Drummers push a hi-hat stand forward as they play. On carpet, two of these have to hold it: one in each front toe of the floor frame, so 40,000 a year.

Taking the floor as zero, the toe is 11 mm thick and tapped M5 × 0.8 right through, upright. A friction spring, 5.8 mm inside and 7.4 outside, stands on the toe and keeps the setting. It needs 16 mm of height when the part is raised clear of the floor, and can be pressed to 11 mm.

The player sets it by hand, without tools, from just above the floor to at least 3 mm into the carpet. The foot's forward push is about 100 N, shared by the two. Expect damp and sweaty fingers.

With toe and spring stacked, the underside of the grip lies 27 mm above the floor. A 26 mm shank then leaves the point 1 mm clear of a bare floor. Six turns down bring the point 3.8 mm into the carpet and the spring to 11.2 mm.

The point is a 3.5 mm long cone with a 1 mm flat tip, so nearly the full 5 mm shank stands at floor level. There 50 N acts on a lever of only a few millimetres, which soft steel takes easily.

The head is 10 mm across and 6 high, knurled for fingers, and covers the 7.4 mm spring.

Cold-heading steel C10C suits 40,000 a year: head and point are formed, knurl and thread rolled, with no bar turned away. Zinc plating keeps off rust.

The part in FreeCAD (millimetres):

```python
"""Spur. z = 0 is the underside of the head, 27 mm above the floor when the point is 1 mm clear of it."""

import FreeCAD as App
import Part
from FreeCAD import Vector

SPUR_L = 26
SPUR_HEAD_D = 10
SPUR_HEAD_H = 6

r = SPUR_HEAD_D / 2

# half section (r, z), revolved about z
section = [
    (0, -SPUR_L),
    (0.5, -SPUR_L),
    (2.5, 3.5 - SPUR_L),
    (2.5, 0),
    (r - 0.5, 0),
    (r, 0.5),
    (r, SPUR_HEAD_H - 1),
    (r - 1, SPUR_HEAD_H),
    (0, SPUR_HEAD_H),
]
profile = Part.makePolygon([Vector(x, 0, z) for x, z in section + section[:1]])
spur = Part.Face(profile).revolve(Vector(0, 0, 0), Vector(0, 0, 1), 360)

result = spur
Part.show(result)
```
